- Job: sits on a woodwind's body, is strapped down, and carries the swivel of a microphone arm.
- Datum: centre of its top face; x runs along the instrument.
- Instrument: 22 to 50 mm in diameter. This part may touch it only through four rubber feet, each 7 mm in diameter and 3.2 mm high, rounded 2.2 mm at the lower edge, with a stem 4.2 mm in diameter and 4 mm long.
- Strap: tape 20 x 1 mm, 22 N in each leg, one end sewn round the saddle and the other folded back by hand.
- Swivel base on top: floor 2 mm thick with two 3.2 mm holes at (1.5, ±6). It must fit one way round only: a lug 4.6 mm wide hangs from its +x side to 3 mm below the datum, no nearer the centre than x = 11.7.
- A 6.1 mm pilot enters 1.4 mm below the datum.
- An M3 bolt ends 14.9 mm below the datum. Its 8 mm disc springs, washer and nut take 6.3 mm of that and pull with 186 N.
- Swivel torque: 0.5 N m.
- 20,000 a year.

The saddle must span a range of bodies, hide a nut and take a strap, so I mould it in PC-ABS with a straight pull. The core forms the underside.

The base is 33 x 38 mm with an arch of 24 mm radius below. Bosses for the feet stand out of the arch, 23.6 x 16.6 mm apart. They keep a 22 mm body 2.1 mm off the plastic.

Slots of 27 x 2.5 mm pass the tape easily and leave bars about 3 mm thick at the edges, lowered 1 mm where the tape folds over.

Two steps and a flatted post rise to 27 mm, hollowed to walls near 2 mm. That height keeps the bolt's end 12 mm above the base plane. Under the 6.4 mm pilot bore 1.6 mm of plastic is left: 186 / (π x 6.4 x 1.6) = 5.8 MPa in shear.

Two 3 mm pins, both set 1.5 mm to one side, key the swivel base one way round. A gusset runs up one flat of the post.

The model, in build123d:

```python
"""Saddle. z = 0 is the base plane; the brief's datum, the centre of the top face, is at z = 27."""

from math import radians, tan
from build123d import *

DRAFT, WALL = 1, 2
SLOPE = tan(radians(DRAFT))
BASE = (Align.CENTER, Align.CENTER, Align.MIN)
SADDLE_L, SADDLE_W, SADDLE_H, SADDLE_EDGE = 33, 38, 11, 1.8
STEP_1_D, STEP_1_TOP, STEP_2_D, STEP_2_TOP = 26, 15.5, 21, 19
POST_D, POST_FLATS, POST_TOP = 19.5, 15.5, 27
GUSSET_W, GUSSET_ROOT, GUSSET_TIP = 3.5, 14.2, 11
SLOT_L, SLOT_W, BAR_T, BAR_H = 27, 2.5, 3, 10
BAR_Y, SLOT_Y = (SADDLE_W - BAR_T) / 2, (SADDLE_W - SLOT_W) / 2 - BAR_T
ARCH_R, ARCH_H = 24, 4.5
FOOT_D = 7
FOOT_SEAT = 1.2
FOOT_HOLE = 4.4
FEET = GridLocations(23.6, 16.6, 2, 2)
CONE_H = 5.3
SEAM = 0.5
NUT_SEAT, BOLT_HOLE, KEY_D, KEYS = 23.5, 3.4, 3, Locations((1.5, 6), (1.5, -6))
HUB_DROP = 3
PILOT_L = 4.2
PILOT_BORE = 6.4


def turned(outside, *bores):
    """A round piece from its outside, less bores (diameter, from z, to z)."""
    with BuildPart() as piece:
        with BuildSketch(Plane.XZ):
            with BuildLine():
                Polyline((0, outside[0][1]), *[(d / 2, z) for d, z in outside], (0, outside[-1][1]), close=True)
            make_face()
        revolve()
        for d, start, end in bores:
            with Locations((0, 0, start)):
                Cylinder(d / 2, end - start, align=BASE, mode=Mode.SUBTRACT)
    return piece.part


def post(inset, start, end):
    """The saddle's post, round with two flats, or its hollow."""
    with BuildPart() as piece:
        with BuildSketch(Plane.XY.offset(start)):
            Circle(POST_D / 2 - inset)
            Rectangle(POST_FLATS - 2 * inset, 2 * POST_D, mode=Mode.INTERSECT)
        extrude(amount=end - start, taper=DRAFT)
    return piece.part


with BuildPart() as saddle:
    with BuildSketch():
        RectangleRounded(SADDLE_L, SADDLE_W, 5)
    extrude(amount=SADDLE_H, taper=DRAFT)
    fillet(saddle.edges().group_by(Axis.Z)[0] + saddle.edges().group_by(Axis.Z)[-1], SADDLE_EDGE)
    for d, start, end in ((STEP_1_D, SADDLE_H, STEP_1_TOP), (STEP_2_D, STEP_1_TOP, STEP_2_TOP)):
        add(turned([(d, start), (d - 2 * SLOPE * (end - start), end)]))
        fillet(saddle.edges().group_by(Axis.Z)[-1], 1.5)
    add(post(0, STEP_1_TOP, POST_TOP))
    fillet(saddle.edges().group_by(Axis.Z)[-1], 1.2)
    for z, reach, width in ((SADDLE_H - 0.5, GUSSET_ROOT, GUSSET_W), (POST_TOP - 0.2, GUSSET_TIP, GUSSET_W - 0.6)):
        with BuildSketch(Plane.XY.offset(z)):  # gusset
            RectangleRounded(reach, width, 1, align=(Align.MIN, Align.CENTER))
    loft(ruled=True)
    # hollow underside
    with BuildSketch():
        RectangleRounded(SADDLE_L - 2 * WALL, 2 * (SLOT_Y - WALL) - SLOT_W, 3)
    extrude(amount=SADDLE_H - WALL, taper=DRAFT, mode=Mode.SUBTRACT)
    add(turned([(STEP_1_D - 2 * WALL, SADDLE_H - WALL), (STEP_1_D - 2 * WALL - 0.4, STEP_1_TOP - WALL)]), mode=Mode.SUBTRACT)
    add(turned([(STEP_2_D - 2 * WALL, STEP_1_TOP - WALL), (STEP_2_D - 2 * WALL - 0.2, STEP_2_TOP - WALL)]), mode=Mode.SUBTRACT)
    add(post(WALL, STEP_1_TOP - WALL, NUT_SEAT), mode=Mode.SUBTRACT)
    with Locations((0, 0, ARCH_H - ARCH_R)):
        Cylinder(ARCH_R, 2 * SADDLE_L, rotation=(0, 90, 0), mode=Mode.SUBTRACT)
    with Locations(*FEET):  # the feet's bosses stand out of the arch
        add(turned([(FOOT_D, FOOT_SEAT), (FOOT_D + 0.3, SADDLE_H - 1)]))
        add(turned([(FOOT_HOLE, FOOT_SEAT), (FOOT_HOLE - 0.15, SADDLE_H - WALL)]), mode=Mode.SUBTRACT)
    # strap slots, and the lowered bars beside them
    with BuildSketch():
        with GridLocations(0, 2 * SLOT_Y, 1, 2):
            RectangleRounded(SLOT_L, SLOT_W, 0.8)
    extrude(amount=SADDLE_H, taper=-DRAFT / 2, mode=Mode.SUBTRACT)
    with BuildSketch(Plane.XY.offset(BAR_H)):
        with GridLocations(0, 2 * BAR_Y, 1, 2):
            Rectangle(SLOT_L - 2, BAR_T + SLOT_W)
    extrude(amount=SADDLE_H - BAR_H, taper=-10, mode=Mode.SUBTRACT)
    # pivot bearing and keys
    with Locations((0, 0, POST_TOP)):
        CounterBoreHole(BOLT_HOLE / 2, PILOT_BORE / 2, HUB_DROP + PILOT_L - CONE_H - SEAM + 0.5, POST_TOP - NUT_SEAT)
    with Locations((0, 0, POST_TOP)), Locations(*KEYS):
        Cone(KEY_D / 2, KEY_D / 2 - 0.05, WALL - 0.3, align=BASE)

result = saddle.part
```
